A motor's plug-and-socket pair lies loose inside the end of a drone's boom, and would hammer on the wall in flight. Hold it in the middle.

All sizes are from the boom's axis. The round bore there is 29 mm, of smooth metal. The connector is 32 mm long and weighs 9 g. Its three poles stand at the corners of an equilateral triangle with 5.5 mm sides, and its body reaches 3.1 mm round each pole.

When a motor is changed, the connector is pulled out of the boom's end by its leads, and your part should come with it and go back by hand. Condensed water runs along the bore to a drain further in, and must not be dammed up. Temperatures run from -25 to 40 °C. Eighty a year are needed.

Nine grams need only a soft hold, so I cut a disc from closed-cell foam sheet, which soaks up no water. A laser cuts 80 a year without a die.

The disc is 29.9 mm across in the 29 mm bore: a 3% squeeze holds it, and a hand can still draw it out. Its middle opening follows the connector's rounded triangle but is 0.3 mm smaller all round, so it grips the body. That grip alone can't be trusted to bring the disc out: the rim touches the bore over 73 mm, squeezed by 0.45 mm, and the opening touches the connector over only 36 mm, squeezed by 0.3 mm. So I have the disc bonded to one half of the connector, the one on the boom's own leads, before it goes in: pushed on dry, then fixed with a bead of flexible adhesive where its inward face meets that half. When the connector is drawn out, the bore drags the disc against this bead, which takes it along. The other half gets no adhesive, so that it still unplugs when the motor is changed. At 10 mm thick it holds about a third of the connector's length and keeps it from tilting.

Water passes through three notches in the rim, cut with a 3 mm radius. They face the flats of the triangle, where the foam is widest, so about 7 mm remains between notch and connector. The connector goes in with one pole upward, which puts a notch at the very bottom; turned by 60°, the disc would hold back about 5 mm of water.

CAD program (CadQuery, mm):

```python
"""Connector collar. Holds the connector clear of the boom's floor, and comes out with it, bonded to the half on the boom's leads. Water passes its notches."""

import math
import cadquery as cq

SLIP = 0.3
SQUEEZE = 0.97  # the bore's diameter over the foam disc's
CONNECTOR_PITCH = 5.5
CONNECTOR_R = 3.1
COLLAR_T = 10
SLEEVE_BORE = 29
DRAIN_D = 3


def connector_section(radius):
    return (
        cq.Workplane("XY")
        .polygon(3, 2 * CONNECTOR_PITCH / math.sqrt(3))
        .offset2D(radius)
    )


collar = (
    cq.Workplane("XY")
    .circle(SLEEVE_BORE / SQUEEZE / 2)
    .extrude(COLLAR_T)
    .cut(connector_section(CONNECTOR_R - SLIP).extrude(COLLAR_T))
    .polarArray(SLEEVE_BORE / 2, 60, 360, 3)
    .circle(DRAIN_D)
    .cutThruAll()
)

result = collar
```
